A small gear motor swings a squeegee over the top of a washing hood. The mount stands on the hood's flat top and holds the motor with its shaft level. Datum: the shaft's axis and the motor's front face.

- The hood's top lies 23 mm below the axis. It is 1.5 mm sheet, open to screws from below.
- Motor: 36 mm across, with a pilot 13.9 mm in diameter and 2 mm high, and four M3 threads on a 28 mm circle.
- The squeegee's arm turns on the shaft. Its near side sweeps past 11.2 mm in front of the motor's face, so nothing may stand out there.
- Torque: 3 N m, 5 N m at peak.
- Spray and rain. 50 a year.

Only 11.2 mm lie between motor and arm, and the motor's screws have to go in from the arm's side. That settles the form: a flat upright plate, 10 mm thick, with the screw heads sunk. The 6 mm counterbores are 3.5 mm deep and bury an M3 cap head. 1.2 mm stay free for the arm.

The same 10 mm make the foot. Two M4 threads, 26 mm apart and 10 mm deep, go straight up into the plate's lower edge, so no flange or bend is needed. At 5 N m they see about 5 / 0.026 = 190 N.

The plate is laser-cut from 6061-T6, 40 mm wide and 42 mm high, just larger than the motor, with its upper corners rounded by 12 mm. The 14 mm bore is reamed to centre the motor's pilot, and the lower edge is milled square to the faces after the laser, so the shaft stands level. The hood's 4.5 mm holes leave the M4 screws 0.25 mm of play each way, so the shaft is lined up with the squeegee's other bearing before they are tightened.

The part in FreeCAD (millimetres):

```python
"""Squeegee motor mount.

The origin lies on the shaft's axis, halfway through the plate, with z up.
The motor's front face lies on y = 5; the arm sweeps past on the -y side.
"""

from math import cos, radians, sin

import FreeCAD as App
import Part
from FreeCAD import Vector

SIDES = (-1, 1)
PITCH = {3: 0.5, 4: 0.7, 5: 0.8, 6: 1, 8: 1.25}
CLEAR = {3: 3.4, 4: 4.5, 5: 5.5, 6: 6.6, 8: 9}
LEAD_IN = 0.5
HOOD_Z1 = 315
WIPER_AT = (190, 338)
WIPER_MOUNT_T = 10
WIPER_MOUNT_SCREW = 13
WIPER_MOTOR_PCD, WIPER_MOTOR_PILOT = 28, 14
DOWN = Vector(0, 0, -1)
FAR = Vector(0, 1, 0)
NEAR = Vector(0, -1, 0)


def drill(part, points, face, d, depth):
    """Holes from points on a face that looks along face."""
    return part.cut([Part.makeCylinder(d / 2, depth, p, -face) for p in points])


def seat(part, points, face, d, depth):
    """Reamed or bored holes with a lead-in."""
    part = drill(part, points, face, d, depth)
    return part.cut([Part.makeCone(d / 2 + LEAD_IN, d / 2, LEAD_IN, p, -face) for p in points])


def tap(part, points, face, d, depth):
    """Blind threads, drilled three pitches deeper."""
    part = drill(part, points, face, d, depth)
    return drill(part, points, face, round(d - PITCH[d], 1), depth + 3 * PITCH[d])


def ring_of(pcd, count):
    return [(pcd / 2 * cos(radians(360 * k / count)), pcd / 2 * sin(radians(360 * k / count))) for k in range(count)]


bore = WIPER_MOTOR_PILOT
screws = [Vector(x, -WIPER_MOUNT_T / 2, z) for x, z in ring_of(WIPER_MOTOR_PCD, 4)]

foot = HOOD_Z1 - WIPER_AT[1]
mount = Part.makeBox(40, WIPER_MOUNT_T, 19 - foot, Vector(-20, -WIPER_MOUNT_T / 2, foot))
corners = [e for e in mount.Edges
           if abs(e.CenterOfMass.z - 19) < 1e-6 and abs(abs(e.CenterOfMass.x) - 20) < 1e-6]
mount = mount.makeFillet(12, corners)
mount = seat(mount, [Vector(0, WIPER_MOUNT_T / 2, 0)], FAR, bore, WIPER_MOUNT_T)
mount = tap(mount, [Vector(s * WIPER_MOUNT_SCREW, 0, foot) for s in SIDES], DOWN, 4, 10)
mount = drill(mount, screws, NEAR, CLEAR[3], WIPER_MOUNT_T)
mount = drill(mount, screws, NEAR, 6, 3.5)

result = mount
Part.show(result)
```
